Inside the robot's base a corrugated plastic conduit, 54.5 mm in outside diameter, lies in an arc of 220 mm radius round the base's axis. The robot's leads twist inside it as the column turns, and the conduit itself must stay put. I need a support that keeps it from lifting, sinking or wandering sideways.

The conduit's axis is to be 48 mm above the floor, which is a 2 mm steel sheet. A stop lug sweeps over the arc 156 mm above that sheet. The conduit is threaded in endwise after the base has been welded. Loads are only the weight of conduit and leads and the rub of the twisting. Some oil may drip here. Three supports per robot make 180 a year.

Because the conduit is threaded in from its end, the support can be a closed eye, with no clip to come loose. It is one flat piece of 6 mm S235, laser-cut and welded upright to the floor sheet.

The eye is 56 mm wide, 0.75 mm larger all round than the conduit. The corrugation slides through, yet cannot lift. Over 6 mm of thickness the arc's curvature is negligible, so a straight hole will do.

The eye's centre is 48 mm above the foot, which leaves 20 mm of plate under the hole. The outline is 76 mm wide with a round top, so 10 mm of steel remain at the sides. The top ends 86 mm above the floor, 70 mm below the lug. The full width at the foot gives the thin sheet a long weld.

The middle one of the three supports is welded beside a rib of the base's drum, 10 degrees along the arc from it, which is 38 mm; on which side does not matter. Halfway between the other two it would stand in line with the rib, whose edge leans inward and passes 37.96 mm from the eye's centre there; the plate's radius is 38 mm, so it would run 0.04 mm into the rib, with nothing left for welding tolerances. Beside the rib it stands over 35 mm clear. One span of conduit between supports becomes 269 mm long instead of 230 mm, which matters little under the weight of conduit and leads.

The part in CadQuery (millimetres):

```python
"""Conduit guide. The origin is the eye's centre, on one face of the plate; y points up, and the foot is at y = -48.
The middle one of the three is welded 10 degrees along the arc from the drum's rib."""

import cadquery as cq

STAND_H = 280
SHIM_T = 6
PLATE_T = 20
FLOOR_T = 2
PLATE_Z = STAND_H + SHIM_T
DRUM_Z = PLATE_Z + PLATE_T
DUCT_Z = 356
GUIDE_W = 76
GUIDE_T = 6
GUIDE_HOLE = 56
DUCT_H = DUCT_Z - DRUM_Z - FLOOR_T  # of the conduit's axis above the floor

guide = (
    cq.Workplane("XY")
    .moveTo(-GUIDE_W / 2, -DUCT_H)
    .lineTo(GUIDE_W / 2, -DUCT_H)
    .lineTo(GUIDE_W / 2, 0)
    .threePointArc((0, GUIDE_W / 2), (-GUIDE_W / 2, 0))
    .close()
    .moveTo(0, 0)
    .circle(GUIDE_HOLE / 2)
    .extrude(GUIDE_T)
)

result = guide
```
